We need 4,000 stems a year that hold a suction cup away from a robot's carrying bar and lead the vacuum to it. The bar is 19 mm thick with an M10 × 1 thread right through, and an M6 hose fitting with a 4 mm thread screws into the stem from the bar's far side; the cup's hub, with an M10 × 1 thread 8.6 mm deep, seats 60 mm from the bar's near side. The cup's face lies another 20 mm out and can be pushed sideways with 50 N, the hose has a 2.5 mm bore, and coolant mist is always about.

One turned piece can be spacer, pipe and both threads at once. Steel is chosen because the thread ends are thin-walled. The grade 11SMnPb30 turns and threads easily, and electroless nickel plating protects it from coolant. Electroplated nickel would hardly reach the middle of the 87 mm long bore, through which the vacuum draws the mist.

The middle is Ø12 and 60 mm long, so its two shoulders set the cup's distance. The weakest place is the Ø8.4 thread relief at the bar, with the 5 mm bore inside it. There 50 N × 82 mm ÷ 51 mm³ gives 80 MPa, low for this steel.

The 5 mm bore is twice the hose's and doesn't throttle the vacuum. At the bar end it opens to M6 for 6 mm. That leaves about 1.4 mm of wall under the outer thread, but this part lies inside the bar and carries little bending.

Two flats, 10 mm across, take a spanner close to the bar.

The part in CadQuery (millimetres):

```python
"""Cup stem."""

import cadquery as cq

BAR = 19.05
STEM_D, STEM_LENGTH, STEM_THREAD, STEM_BORE, STEM_NOSE, STEM_FLATS = 12, 60, 10, 5, 8, (10, 6, 16)
FITTING_THREAD = 6


def cup_stem_profile():
    r, thread, end = STEM_D / 2, STEM_THREAD / 2, STEM_LENGTH + STEM_NOSE
    return [(thread - 0.7, -BAR), (thread, 0.7 - BAR), (thread, -2), (thread - 0.8, -2), (thread - 0.8, 0), (r, 0), (r, STEM_LENGTH),
            (thread - 0.8, STEM_LENGTH), (thread - 0.8, STEM_LENGTH + 2), (thread, STEM_LENGTH + 2), (thread, end - 0.7), (thread - 0.7, end),
            (STEM_BORE / 2, end), (STEM_BORE / 2, -BAR)]


across, z0, z1 = STEM_FLATS
stem = cq.Workplane("XZ").polyline(cup_stem_profile()).close().revolve(360, (0, 0, 0), (0, 1, 0))
fitting = cq.Workplane("XY", origin=(0, 0, -BAR)).circle(FITTING_THREAD / 2).extrude(6)
flats = (
    cq.Workplane("XY", origin=(0, 0, z0))
    .pushPoints([(across / 2 + 1, 0), (-across / 2 - 1, 0)])
    .box(2, STEM_D, z1 - z0, centered=(True, True, False))
)

result = stem.cut(fitting).cut(flats)
```
